Fingers and returning balls must not get in under the lower wheel of a tilting ball launcher. Please design the guard that closes this way.

Datum: the middle of the gap between the wheels; x to the rear, y up. The lower wheel's axis is at (0, -84), and its tread's radius is 65 to 65.8 mm. The whole launcher, guard included, tilts by 44° about (-70, 0). The fixed outlet lip in front never comes closer than 74 mm to that tilt axis, so stay inside that where the guard passes it. The gap at the lip should stay under 10 mm at every tilt.

Two cheeks, with inner faces 79 mm apart, hold it. They have holes for M4 screws at (-90, -48) and (-7.5, -155.6). Balls hit it at up to 30 m/s. It works outdoors; 2,000 a year.

The section is the same from cheek to cheek, so I extrude it in 6063 and saw off 79 mm lengths. A die for a profile costs little.

The front is a drum centred on the tilt axis, with its outside at 71 mm. Because it turns about its own centre, it stays 3 to 9 mm from the lip at every tilt. A flat tongue closes the drum's top and ends 3 to 4 mm from the tread, too close for a finger. From the drum's foot a second arc follows the wheel round its front and underside, 2 to 3 mm off the tread.

Walls are 2 mm, and 2.35 round the screw ports, which suits the die; hits by balls are still to be tested. Two round ports run the full length and are tapped M4, 10 mm deep, from both ends. Each has a 1.7 mm slit, so the die needs no core held on all sides.

The model, in CadQuery:

```python
"""Wheel apron. It tilts with the launcher. Its tongue ends 3 to 4 from the tread; its drum stays 3 to 9 from the outlet's lip at every pitch, and its hood shuts in the wheel's front.
So no finger is drawn in, and no ball falls in behind the lip."""

import math
import cadquery as cq

LEAD = 70
LAUNCH_D = 130
LAUNCH_GAP = 38
WHEEL_RISE = (LAUNCH_D + LAUNCH_GAP) / 2
CHEEK_X = 39.5
APRON_T, APRON_DRUM, APRON_R, APRON_TIP, APRON_SPAN = 2, 70, 69, 215, (148, 285)  # radii of its mid-wall about the pitch axis and the lower wheel, and angles about each
APRON_PORT = (3.3, 8)
APRON_SLIT = 1.7
APRON_TAP = 10


def polar(radius, angle):
    return radius * math.cos(math.radians(angle)), radius * math.sin(math.radians(angle))


def lower_point(radius, angle):
    """A point about the lower wheel."""
    x, y = polar(radius, angle)
    return x, y - WHEEL_RISE


def drum_point(angle):
    """A point of the drum's mid-wall, about the pitch axis."""
    x, y = polar(APRON_DRUM, angle)
    return x - LEAD, y


def apron_angles():
    """The angles, about the pitch axis and the lower wheel, at which the drum and the hood cross."""
    span = math.hypot(LEAD, WHEEL_RISE)
    corner = lambda a, b: math.degrees(math.acos((a * a + span * span - b * b) / (2 * a * span)))
    slant = math.degrees(math.atan2(WHEEL_RISE, LEAD))
    return 360 - slant - corner(APRON_DRUM, APRON_R), 180 - slant + corner(APRON_R, APRON_DRUM)


APRON_PORTS = [((-90, -48), 270), (lower_point(APRON_R + 3, 264), 264)]  # middle, and the way that its slit opens
APRON_SCREWS = [spot for spot, _ in APRON_PORTS]

drum, hood = apron_angles()

# The wall: tongue, drum and hood
wall = (
    cq.Workplane("XY")
    .moveTo(*lower_point(APRON_R + APRON_T / 2, APRON_SPAN[0]))
    .lineTo(*drum_point(APRON_TIP))
    .threePointArc(drum_point((APRON_TIP + drum) / 2), drum_point(drum))
    .threePointArc(lower_point(APRON_R, (hood + APRON_SPAN[1]) / 2), lower_point(APRON_R, APRON_SPAN[1]))
    .offset2D(APRON_T / 2)
    .extrude(CHEEK_X, both=True)
)

# The screw ports, which end within the wall
ports = (
    cq.Workplane("XY")
    .pushPoints(APRON_SCREWS)
    .circle(APRON_PORT[1] / 2)
    .extrude(CHEEK_X, both=True)
    .cut(cq.Workplane("XY").center(0, -WHEEL_RISE).circle(APRON_R).extrude(CHEEK_X + 1, both=True))
)

apron = wall.union(ports).cut(
    cq.Workplane("XY").pushPoints(APRON_SCREWS).circle(APRON_PORT[0] / 2).extrude(CHEEK_X, both=True)
)

for spot, way in APRON_PORTS:
    slit = (
        cq.Workplane("XY")
        .box(APRON_PORT[1], APRON_SLIT, 2 * CHEEK_X, centered=(False, True, True))
        .rotate((0, 0, 0), (0, 0, 1), way)
        .translate((*spot, 0))
    )
    apron = apron.cut(slit)

for s in (-1, 1):
    apron = apron.cut(
        cq.Workplane("XY", origin=(0, 0, s * CHEEK_X))
        .pushPoints(APRON_SCREWS)
        .circle(4 / 2)
        .extrude(-s * APRON_TAP)
    )

result = apron
```
